A patient's calf rests for hours in this part of a motorised splint. It hangs between two rails on four straps.

Datum: the knee axis, the leg's middle, and the rails' height.
- Rails: Ø22, 144 either side of the middle.
- Straps: 26 wide and 2 thick, at 118 and 234 from the knee on each side. They slope down and inward at 35°, and are riveted with 4 mm rivets at 98 from the middle, where the strap is 6.6 below the rails.
- Calf: its underside about 58 below the rails.
- Load: up to 200 N, spread.
- The thigh's tray swings close as the knee bends. In the middle of the leg nothing may lie nearer the knee than 145; at the sides, 95.
- Skin contact, daily disinfectant.
- 400 a year, with no money for a large mould.

I keep all bends parallel to the leg. The tray can then be cut flat from 4 mm ABS sheet and bent hot over a simple form, with no mould. White ABS wipes clean.

The section has a floor 58 mm below the rails, flared sides with generous 45 mm bends against the skin, and a ledge along each edge. The ledges slope at the straps' own 35°, so each strap lies flat and loads its rivet in shear.

The tray runs from 98 to 272 from the knee. An elliptical scallop, 140 wide and 55 deep, moves the floor's edge back to 153 in the middle and keeps the thigh's tray clear. Its corners and the ledges' corners are rounded to 8 mm. Square edges at the scallop and the far end would press into the calf for hours, so the sheet's upper edge has a radius of 2 mm all round. It is milled on the flat sheet, before the bending.

Each side is pulled up by 100 N and outward by 143 N. At the floor's bend that leaves 143 × 53 − 100 × 38 = 3.8 N·m. Over the shortest length of floor, 119 mm, it gives 12 MPa.

The part in build123d (millimetres):

```python
"""Calf tray."""

import math
from build123d import *

SHIN_X = 144
SHIN_CLIPS = (118, 234)
CLIP_TOP = 15.5
STRAP_T = 2
STRAP_SLOPE = 35
STRAP_BEND = -13
TRAY_T, LEDGE_X, LEDGE_W, RIVET_X = 4, 108, 24, 98
CALF_TRAY = (98, 272)
CALF_DEPTH = 58
CALF_SCALLOP = (70, 55)
EDGE_R = 2  # on the skin side


def rounded_path(points, radii):
    """A wire through the points, with these radii at the corners between."""
    points, edges = [Vector(*p) for p in points], []
    last = points[0]
    for before, corner, after, radius in zip(points, points[1:], points[2:], radii):
        a, b = (before - corner).normalized(), (after - corner).normalized()
        half = math.radians(a.get_angle(b)) / 2
        start, end = corner + a * (radius / math.tan(half)), corner + b * (radius / math.tan(half))
        middle = corner + (a + b).normalized() * (radius / math.sin(half) - radius)
        edges += [Edge.make_line(last, start), Edge.make_three_point_arc(start, middle, end)]
        last = end
    return Wire([*edges, Edge.make_line(last, points[-1])])


def band(points, radii, thickness):
    """The section of a bent strip: a face of this thickness along a middle line."""
    points = [Vector(*p) for p in points]
    lefts = [Vector(a.Y - b.Y, b.X - a.X).normalized() for a, b in zip(points, points[1:])]
    mitres = [lefts[0], *((a + b) / (1 + a.dot(b)) for a, b in zip(lefts, lefts[1:])), lefts[-1]]
    turns = [math.copysign(1, a.cross(b).Z) for a, b in zip(lefts, lefts[1:])]
    sides = [[p + m * off for p, m in zip(points, mitres)] for off in (thickness / 2, -thickness / 2)]
    rims = [rounded_path(side, [r - t * off for r, t in zip(radii, turns)]) for side, off in zip(sides, (thickness / 2, -thickness / 2))]
    return Face(Wire([*rims[0].edges(), *rims[1].edges(), *(Edge.make_line(sides[0][k], sides[1][k]) for k in (0, -1))]))


def both_sides(half):
    """The points of a right half, followed by their mirror images."""
    return [*half, *((-p[0], *p[1:]) for p in reversed(half))]


STRAP_Z = CLIP_TOP + STRAP_T / 2


def strap_line(x, rail_x, below=0.0):
    """Where a strap's sloping end, or a line this far under it, stands at x from the middle of the leg."""
    slope = math.radians(STRAP_SLOPE)
    return x, STRAP_Z - (rail_x + STRAP_BEND - x) * math.tan(slope) - below / math.cos(slope)


def rivet_seat(rail_x):
    x, z = strap_line(RIVET_X, rail_x, -STRAP_T / 2)
    return Plane((x, 0, z), x_dir=(0, 1, 0), z_dir=(-math.sin(math.radians(STRAP_SLOPE)), 0, math.cos(math.radians(STRAP_SLOPE))))


CALF_SECTION = (SHIN_X, CALF_DEPTH, 60)


def tray_section(rail_x, depth, floor_half):
    below = (STRAP_T + TRAY_T) / 2
    half = [strap_line(LEDGE_X, rail_x, below), strap_line(LEDGE_X - LEDGE_W, rail_x, below), (floor_half, -depth - TRAY_T / 2)]
    return band(both_sides(half), [10, 45, 45, 10], TRAY_T)


section = CALF_SECTION
ends = [-end for end in CALF_TRAY]
scallop = CALF_SCALLOP
straps = [-s for s in SHIN_CLIPS]

rail_x, length = section[0], ends[1] - ends[0]
with BuildPart() as blank:
    extrude(Plane.XZ.offset(-ends[0]) * tray_section(*section), length, dir=(0, 1, 0))
    with BuildSketch() as plan:
        with Locations((0, ends[0])):
            with Locations((0, length)):
                Rectangle(2 * rail_x, 2 * abs(length))
            Ellipse(*scallop, mode=Mode.SUBTRACT)
        fillet([v for v in plan.vertices() if abs(abs(v.X) - scallop[0]) < 0.01], 8)
    extrude(amount=rail_x, both=True, mode=Mode.INTERSECT)
with BuildPart() as piece:
    # Thickened downward from the skin side, whose rim then runs smoothly over the bends and can be rounded
    thicken(blank.faces().filter_by(lambda face: face.normal_at().Z > 0.3 and abs(face.center().X) < LEDGE_X - 1), -TRAY_T)
    fillet([e for e in piece.edges() if abs(e.length - TRAY_T) < 0.01 and abs(e.center().X) > LEDGE_X - 1], 8)
    # From the floor's upper edge at the far end, the radius runs on round the whole rim
    fillet(piece.edges().filter_by(Axis.X).sort_by(Axis.Z)[-1], EDGE_R)
    for turn in (0, 180):
        with Locations([Pos(0, y, 0) * Rot(0, 0, turn) * rivet_seat(rail_x).location for y in straps]):
            Hole(2.05, 6)

result = piece.part
```
